- The outer side cover of a robot's curved neck link, seen from close by. No screw may show when it is finished.
- Datum: the arc's centre, with angles from the elbow; x runs outward from the link's middle plane.
- Link outline: arc of radius 281 mm over 85.5 degrees, 60 mm wide, with round ends. The cheek that it closes ends at x 93.5.
- Side plate: outer face at x 74. M3 screws thread into it at (radius, angle) 295 at 8 and 42 degrees. Tapping screws of 2.9 mm pass through it into plastic bosses behind, at 266 at 21.5 and 58, and 259 at 32 and 64 degrees.
- A cable of 5 mm runs along radius 281 at x 87.
- At the shoulder end, a sleeve of 19 mm passes through.
- A fixed bracket stands at x 102.5 and must not be touched.
- A 1.5 mm thick trim plate with a rubber edge will lie on the face, up to 67 degrees, and must be removable.
- Hands grip and push the link. 100 a year.

The screws go into or through a plate almost 20 mm behind the cover's rim, so the cover brings its own posts. Six of them, 9.5 mm across, reach down to the plate and carry the grip of a hand straight into metal. Each is bored to 6.6 mm, with 2.5 mm left at its foot for the screw head.

All six bores open into a pocket 1.5 mm deep, which the trim plate covers. A small recess at its edge lets a blade lift the plate. The skin behind the pocket is 2.5 mm thick. Two curved ribs, at radii of 274 and 304 mm, stiffen it and pass on either side of the cable.

The face ends at x 100.5, 2 mm clear of the bracket, and a 21 mm hole clears the sleeve by 1 mm all round. A mould for a 440 mm cover with deep posts can't pay at 100 a year. I print it in nylon powder, standing on end, and paint it.

The model, in CadQuery:

```python
"""Right lower cover. The origin is the arc's centre. The brief's x is z while the cover is drawn; the finished part is mirrored, which makes it -z, and turned so that its chord runs along y, with the elbow end at -42.75 degrees."""

import math
import cadquery as cq

LINK_R, BARREL_R, LOWER_SPAN = 281, 30, 85.5
WALL = 2.5
PLATE_T = 3.04
TROUGH_X, CHEEK_X, LOWER_X = 68.5, 93.5, 100.5
BEAD_T = 1.5
BEAD_INSET = 2
LOWER_BEAD_W = 5
LOWER_BEAD_END = 67
LOWER_MIDDLE = LOWER_SPAN / 2
LOWER_PLATE_X = TROUGH_X + WALL
LOWER_FACE_X = LOWER_PLATE_X + PLATE_T
FRONT_SCREWS, UNDER_SCREWS, PLATE_SCREWS = ((266, 21.5), (266, 58), (302, 77)), ((259, 32), (259, 64), (259, 76.5)), ((295, 8), (295, 42))
RIB_T = 2
LOWER_RIB_X = 86
LOWER_RIBS = ((274, 7, 57), (304, 7, 71))
SLEEVE_D = 19


def pol(r, angle, origin=(0, 0)):
    return origin[0] + r * math.cos(math.radians(angle)), origin[1] + r * math.sin(math.radians(angle))


def spots(places):
    return [pol(*place) for place in places]


SHOULDER_AT = pol(LINK_R, LOWER_SPAN)


def rounds(points, d, z0, z1):
    """Round bosses or holes from z0 to z1."""
    return cq.Workplane("XY", origin=(0, 0, z0)).pushPoints(points).circle(d / 2).extrude(z1 - z0)


def arc_slot(r, a0, a1, half, z0, z1):
    middle = (a0 + a1) / 2
    return (
        cq.Workplane("XY", origin=(0, 0, z0))
        .moveTo(*pol(r + half, a0))
        .threePointArc(pol(r + half, middle), pol(r + half, a1))
        .threePointArc(pol(half, a1 + 90, pol(r, a1)), pol(r - half, a1))
        .threePointArc(pol(r - half, middle), pol(r - half, a0))
        .threePointArc(pol(half, a0 - 90, pol(r, a0)), pol(r + half, a0))
        .close()
        .extrude(z1 - z0)
    )


def pry_pocket(place, floor):
    """The plates that hide the screws lie on removable tape."""
    return rounds([place], 9, floor - 0.8, floor)


def lower_outline(z0, z1, by=0):
    return arc_slot(LINK_R, 0, LOWER_SPAN, BARREL_R - by, z0, z1)


def lower_bead(z0, z1):
    return arc_slot(LINK_R, 0, LOWER_BEAD_END, BARREL_R - BEAD_INSET, z0, z1)


POST_FLOOR = 2.5


def lower_cover():
    posts, floor = spots(FRONT_SCREWS[:2] + UNDER_SCREWS[:2] + PLATE_SCREWS), LOWER_X - BEAD_T
    cover = (
        lower_outline(CHEEK_X, LOWER_X)
        .faces(">Z").edges().fillet(1)
        .cut(lower_outline(CHEEK_X, floor - WALL, WALL))
        .cut(lower_bead(floor, LOWER_X))
    )
    for r, start, end in LOWER_RIBS:
        cover = cover.union(arc_slot(r, start, end, RIB_T / 2, LOWER_RIB_X, floor))
    return (
        cover
        .union(rounds(posts, 9.5, LOWER_FACE_X, floor))
        .cut(rounds(posts, 6.6, LOWER_FACE_X + POST_FLOOR, floor))
        .cut(rounds(posts, 3.6, LOWER_FACE_X, floor))  # ISO 273 coarse
        .cut(pry_pocket(pol(LINK_R + BARREL_R - BEAD_INSET - LOWER_BEAD_W, 25), floor))
        .cut(rounds([SHOULDER_AT], SLEEVE_D + 2, CHEEK_X, LOWER_X))
        .rotate((0, 0, 0), (0, 0, 1), -LOWER_MIDDLE)
    )


result = lower_cover().mirror("XY")
```
